- Travels on a motor-driven screw and swings a drone's leg by two slotted cranks.
- Datum: the part's middle; x along the screw, y across, z up; mm.
- Screw: M4, 0.7 pitch, along x.
- Cranks: 2 thick steel, at |y| 5.3 to 7.3, with slots 5.2 wide.
- Fixed guide plates: 2 thick steel, at |y| 7.8 to 9.8, with level slots 5.2 high. They stop the part from turning.
- A landing puts 800 N along the screw, with the cranks leaning at 45°.
- A magnet, 4 across and 2 thick, rides on top and works switches on a board whose underside is at z = 7.
- Greased, some dust and damp.
- Production: 160 a year.

Everything that this nut touches sideways is hard steel with a narrow edge, so it is stainless 420, turned and then hardened.

It is a short cross-shaft: a body 8 mm across and 10 mm wide between the cranks, and a 5 mm trunnion at each end, out to |y| = 9.6, through the crank and into the guide plate. The M4 thread goes across the body.

In a landing each crank pushes a trunnion back with 400 N and also 400 N up or down, which the guide plate returns 2.5 mm further out. At the body's face that makes 520 and 1,000 N mm, together 1,130 N mm; over 12.3 mm³ it is 92 N/mm². The middle, cut by thread and magnet seat, sees about 200 N/mm² by my estimate, far under the hardened steel's yield.

The magnet's seat is 4.1 mm across, with its floor 2.9 mm above the middle. That leaves 0.9 mm over the thread, and the magnet's top 2.1 mm below the board. The trunnions' ends have 0.3 mm chamfers for threading into the slots.

The model, in FreeCAD:

```python
"""Leg nut, drawn with its trunnions along z and the magnet's seat toward +y; a turn of +90 degrees about x brings it to the brief's datum."""

import FreeCAD as App
import Part
from FreeCAD import Vector

TRUNNION_D = 5
TRUNNION_Y = 9.6
NUT_D = 8
NUT_W = 10
NUT_MAGNET = (4, 2)
NUT_MAGNET_SINK = 1.1
X, Y, Z = Vector(1, 0, 0), Vector(0, 1, 0), Vector(0, 0, 1)


def turned(profile):
    points = [Vector(x, 0, z) for x, z in profile]
    face = Part.Face(Part.makePolygon(points + points[:1]))
    return face.revolve(Vector(0, 0, 0), Z, 360)


MAGNET_SEAT = NUT_D / 2 - NUT_MAGNET_SINK

r, end = TRUNNION_D / 2, TRUNNION_Y
nut = turned([(0, -end), (r - 0.3, -end), (r, 0.3 - end), (r, -NUT_W / 2), (NUT_D / 2, -NUT_W / 2), (NUT_D / 2, NUT_W / 2), (r, NUT_W / 2), (r, end - 0.3), (r - 0.3, end), (0, end)])
nut = nut.cut(Part.makeCylinder(4 / 2, 2 * NUT_D, Vector(-NUT_D, 0, 0), X))
nut = nut.cut(Part.makeCylinder((NUT_MAGNET[0] + 0.1) / 2, NUT_D, Vector(0, MAGNET_SEAT, 0), Y))

result = nut.removeSplitter()
Part.show(result)
```
